Each pair of road wheels on a tracked forestry carrier hangs on a rocker, and two of these brackets hold the rocker's pivot under the track beam. Taking the pivot axis as datum, the beam's underside lies 110 mm above it. The beam is 70 mm wide, but its edges are rounded to 6 mm, so the underside is flat over only 58 mm. The pivot is an M16 bolt that clamps a 56 mm long, 25 mm sleeve between the two brackets. Stop pads under the beam begin 50 mm ahead of and behind the pivot, and the wheel hubs begin 80 mm from it. In the worst case the loaded carrier stands on two rockers; with shocks doubled, that is 5 kN upward per bracket, plus side scrub in turns. It works in mud and snow. We need 1,200 a year.

The bracket is a short strut between a bolt and a beam, so a flat plate does the job. I cut it by laser from 6 mm S355, weld it to the beam and powder coat it.

The foot is 96 mm wide, which uses nearly all the 100 mm between the stop pads and gives the longest weld. From there the plate tapers to a rounded end 26 mm below the pivot, well clear of the hubs. The 16.4 mm hole lets the M16 bolt through both brackets after welding.

Beside the hole, 37.5 × 6 mm of steel remains, so 5 kN gives 22 MPa. The thickness is there for side scrub: the bolt clamps both plates against the sleeve, and the pair then works as a frame. With 6 mm plates outside a 56 mm sleeve, the pair is 68 mm wide and stays within the beam's width, but not on its flat. Only the inner 1 mm of each foot bears there; under the beam's rounded edge a gap opens to 2.7 mm at the plate's outer face. The outer weld must fill that gap along the whole foot, and a fillet goes along the inner face.

The model, in CadQuery:

```python
"""Rocker bracket."""

import cadquery as cq

PIVOT_HOLE = 16.4
ROCKER_Z = -150
BEAM = (70, 50, 3)
BEAM_Z = -15

ROCKER_DROP = BEAM_Z - BEAM[1] / 2 - ROCKER_Z

result = (
    cq.Workplane("XY")
    .polyline([(-48, ROCKER_DROP), (-22, -26), (22, -26), (48, ROCKER_DROP)])
    .close()
    .extrude(6)
    .edges("|Z")
    .edges("<Y")
    .fillet(20)
    .faces(">Z")
    .workplane(origin=(0, 0, 0))
    .hole(PIVOT_HOLE)
)
```
